A dredge's auger gathers sludge toward the pump's inlet. This part encloses the auger behind, above and below, and leaves the front open.

Datum: the auger's axis, at mid-length.
- The teeth sweep a 340 mm circle.
- End plates close both ends, 1,040 mm apart.
- The pump's inlet, 128 mm bore, lies centrally behind. Its eight M12 screws stand on a 194 mm circle. A stiffening pad, 400 wide and 240 high, covers the rear face from 200 mm behind the axis; its middle is 5 mm above the axis.
- A front cage is held by M10 bolts above and below, at mid-length and 340 mm to each side, 15 mm behind the axis. Their nuts lie inside the trough, and the bolts end 14 mm in from the sheet.
- One wheel can twist the head with 3.5 kN m, which passes through the pad.
- Grit, stones and constant water. 12 a year.

Sludge must slide to the inlet, so the trough has no welds along its length. One 5 mm S355 sheet is laser-cut with all its holes and folded four times, with 6 mm inside radii. It weighs about 30 kg.

The back lies 200 mm behind the axis, the floor 200 mm below and the roof 210 mm above. Inside the sheet, the teeth clear back and floor by 25 mm and the roof by 35 mm. They pass the ends of the cage's bolts in the floor by 11 mm. Sloping corners, 75 mm each way, fill the spaces that the auger can't sweep. They also leave a flat back 251 mm high, on which the 240 mm pad lies between the folds.

The pad spreads the wheel's twist from the screws toward these folds, where the sheet is stiff. The cage's holes are 12 mm for M10, since a welded cage never matches exactly. Both edges end 10 mm ahead of the axis. The trough is painted after its end plates are welded on.

CAD program (FreeCAD, mm):

```python
"""Shroud. The origin is on the auger's axis, at mid-length; x runs along the axis, y up and z forward."""

import math
import FreeCAD as App
import Part
from FreeCAD import Vector

M12_HOLE = 13.5
NECK_D = 140
NECK_T = 6
INLET_PCD = 194
INLET_SCREWS = 8
NECK_BORE = NECK_D - 2 * NECK_T
SHROUD_L, SHROUD_T, SHROUD_BEND = 1040, 5, 6
SHROUD_BACK, SHROUD_TOP, SHROUD_BOTTOM, SHROUD_CORNER, SHROUD_LIP = -200, 210, -200, 75, 10
CAGE_BAR_W = 50
CAGE_BOLT_XS = (-340, 0, 340)
CAGE_HOLE = 12


def polar(radius, angle):
    return radius * math.cos(math.radians(angle)), radius * math.sin(math.radians(angle))


def bolt_circle(d, count, start=45, centre=(0, 0)):
    return [(centre[0] + x, centre[1] + y) for x, y in (polar(d / 2, start + 360 * k / count) for k in range(count))]


INLET_HOLES = bolt_circle(INLET_PCD, INLET_SCREWS)
CAGE_BAR_F = SHROUD_LIP - CAGE_BAR_W / 2


def trough(inset):
    back, top, bottom, corner = SHROUD_BACK + inset, SHROUD_TOP - inset, SHROUD_BOTTOM + inset, SHROUD_CORNER - inset * (1 - math.tan(math.pi / 8))
    points = [(bottom, SHROUD_LIP), (bottom, back + corner), (bottom + corner, back), (top - corner, back), (top, back + corner), (top, SHROUD_LIP)]
    return [Vector(-SHROUD_L / 2, y, z) for y, z in points]


def bent_line(points, radius):
    """Lines through the points, with an arc at each 45 degree bend."""
    setback = radius * math.tan(math.pi / 8)
    sagitta = radius / math.cos(math.pi / 8) - radius
    edges = []
    start = points[0]
    for before, corner, after in zip(points, points[1:], points[2:]):
        u = (before - corner).normalize()
        v = (after - corner).normalize()
        middle = corner + (u + v).normalize() * sagitta
        arc_start, arc_end = corner + u * setback, corner + v * setback
        edges.append(Part.LineSegment(start, arc_start).toShape())
        edges.append(Part.Arc(arc_start, middle, arc_end).toShape())
        start = arc_end
    edges.append(Part.LineSegment(start, points[-1]).toShape())
    return edges


outer, inner = trough(0), trough(SHROUD_T)
edges = bent_line(outer, SHROUD_BEND + SHROUD_T)
edges.append(Part.LineSegment(outer[-1], inner[-1]).toShape())
edges += bent_line(inner[::-1], SHROUD_BEND)
edges.append(Part.LineSegment(inner[0], outer[0]).toShape())
profile = Part.Face(Part.Wire(edges))
shroud = profile.extrude(Vector(SHROUD_L, 0, 0))

holes = [Part.makeCylinder(NECK_BORE / 2, 3 * SHROUD_T, Vector(0, 0, SHROUD_BACK - SHROUD_T))]
for x, y in INLET_HOLES:
    holes.append(Part.makeCylinder(M12_HOLE / 2, 3 * SHROUD_T, Vector(x, y, SHROUD_BACK - SHROUD_T)))
for x in CAGE_BOLT_XS:
    holes.append(Part.makeCylinder(CAGE_HOLE / 2, 3 * SHROUD_TOP, Vector(x, -1.5 * SHROUD_TOP, CAGE_BAR_F), Vector(0, 1, 0)))
shroud = shroud.cut(holes)

result = shroud
Part.show(result)
```
